A size 130 motor sits in the open neck of a small gearbox and must be kept from sliding out backward, yet come free by hand for replacement. Distances run forward from the motor's rear face, along its axis. The motor's flats lie 7.5 mm from the axis; its rear boss is 10 mm across and stands out 2 mm, and the shaft a little further. Solder tags leave one flat 7 mm to each side of the axis, 3.1 mm forward. The neck begins at 13.6 mm, with flats 8.6 mm from the axis. Each flat carries a lug 5 mm wide, 4 mm long and 1.6 mm high, with its steep face forward at 21.1 mm and a ramp to the rear. The gearbox is held by foam tape to a breadboard, which faces one of the lugged flats with its surface 10.8 mm from the axis. Pulls on the leads reach about 1 N, and the motor weighs 17 g. We need 40,000 a year for indoor use.

The lugs suit a U that is pushed on from behind and snaps over the one away from the board. It has to flex each time the motor is changed, so it is moulded in polypropylene, 1 mm thick.

The arm away from the board must spread 1.6 mm over its lug. With about 22 mm of free length the strain is 3 × 1 × 1.6 / (2 × 22²) = 0.5%, well within what polypropylene takes. A window 5.6 mm wide drops over the lug, and a 2 mm bar in front of it hooks on the steep face with 0.25 mm of play.

To pass its lug, the outside of the bar must reach 8.6 + 1.6 + 1 = 11.2 mm from the axis, and the breadboard leaves 10.8 mm at most. A bar on the board's side would thus be 0.4 mm short of room to come off, and miss the need to free the motor by hand: the gearbox would have to be taken off the board before the motor is changed, and go back on fresh tape.

The arm on the board's side therefore ends behind its lug, 16.5 mm forward, where it still lies on 2.9 mm of the neck. The strap then comes off when the other arm alone is lifted. That arm also holds alone: the leads' pull and the motor's weight, 1.2 N together, act 8 mm from its middle and bend the corner with 6 × 1.2 × 8 / (11.5 × 1²) = 5 MPa, where polypropylene yields at about 30 MPa. The strap must be put on with this long arm away from the board; the other way round, it couldn't be released there.

The arms step outward behind the neck, so they lie on both the motor and the neck. They are 11.5 to 12 mm wide and pass between the solder tags.

The rear boss needs a 10.2 mm hole. In an 11.5 mm strap that would leave 0.65 mm at each side, so the end swells to 14 mm there and leaves 1.9 mm.

CAD program (FreeCAD, mm):

```python
"""Motor strap. X runs to the rear along the motor's axis, with the motor's rear face at x = 51.1; Y runs across the arms, and Z from the short arm, on the board's side, to the long one."""

import FreeCAD as App
import Part
from FreeCAD import Vector
from math import radians, tan

DRAFT = 0.6
CASE_REAR = 26
CASE_H = 22.5
NECK_END = 37.5
NECK_FLAT = 8.6
LUG_X = 30
LUG_L = 4
LUG_W = 5
MOTOR_X = CASE_REAR + 0.1
MOTOR_FLATS = 15
MOTOR_L = 25
TAIL_D = 10
CAP_R = 2
STRAP_T, STRAP_W, STRAP_PAD_D, STRAP_BAR, STRAP_PLAY = 1, 11.5, 14, 2, 0.25

STRAP_END = MOTOR_X + MOTOR_L
STRAP_TIP = LUG_X - STRAP_PLAY - STRAP_BAR
STRAP_STEP = NECK_END + 0.4
STRAP_SHORT_TIP = LUG_X + LUG_L + 0.6  # the arm on the board's side ends behind its lug, as it has no room to be lifted over it


def prism(points, direction):
    return Part.Face(Part.makePolygon(points + points[:1])).extrude(direction)


def strap_profile(out):
    """The U of the strap seen along Y: its inside, or an outline so far outside it."""
    lean = tan(radians(DRAFT))
    on_motor, on_neck = MOTOR_FLATS / 2 + out, NECK_FLAT + out
    corner = [(STRAP_END + out, on_motor), (STRAP_STEP + 1.5 + out / 3, on_motor + lean * (STRAP_END - STRAP_STEP)),
              (STRAP_STEP + out / 3, on_neck), (STRAP_TIP, on_neck + lean * (STRAP_STEP - STRAP_TIP))]
    outline = corner + [(x, -z) for x, z in corner[::-1]]
    s = prism([Vector(x, -STRAP_W, z) for x, z in outline], Vector(0, 2 * STRAP_W, 0))
    rear = [e for e in s.Edges
            if e.BoundBox.XMin > STRAP_END + out - 0.01 and e.BoundBox.YLength > STRAP_W]
    return s.makeFillet(CAP_R + out, rear)


def strap_width():
    tip = (STRAP_W + 0.5) / 2
    end = tip - STRAP_END * tan(radians(DRAFT))
    x0, x1 = STRAP_TIP, STRAP_TIP + STRAP_END
    return prism([Vector(x0, -tip, -CASE_H), Vector(x1, -end, -CASE_H),
                  Vector(x1, end, -CASE_H), Vector(x0, tip, -CASE_H)], Vector(0, 0, 2 * CASE_H))


def strap_pad():
    """The swelling round the motor's rear boss."""
    w, h = STRAP_PAD_D + 1, MOTOR_FLATS - 2 * CAP_R - 0.2
    disc = Part.makeCylinder(STRAP_PAD_D / 2, STRAP_T, Vector(STRAP_END, 0, 0), Vector(1, 0, 0))
    return disc.common(Part.makeBox(STRAP_T, w, h, Vector(STRAP_END, -w / 2, -h / 2)))


def strap_window():
    x0, x1 = LUG_X - STRAP_PLAY, LUG_X + LUG_L + 1.2
    w = LUG_W + 0.6
    s = Part.makeBox(x1 - x0, w, CASE_H, Vector(x0, -w / 2, 0))
    return s.makeFillet(0.4, [e for e in s.Edges if e.BoundBox.ZLength > CASE_H / 2])


def make_motor_strap():
    p = strap_profile(STRAP_T).cut(strap_profile(0))
    p = p.common(strap_width())
    p = p.fuse(strap_pad()).removeSplitter()
    p = p.cut(Part.makeCylinder(TAIL_D / 2 + 0.1, STRAP_T, Vector(STRAP_END, 0, 0), Vector(1, 0, 0)))
    p = p.cut(strap_window())  # in the long arm only
    p = p.cut(Part.makeBox(STRAP_SHORT_TIP - STRAP_TIP + 1, 2 * STRAP_W, CASE_H,
                           Vector(STRAP_TIP - 1, -STRAP_W, -CASE_H)))
    return p.removeSplitter()


result = make_motor_strap()
Part.show(result)
```
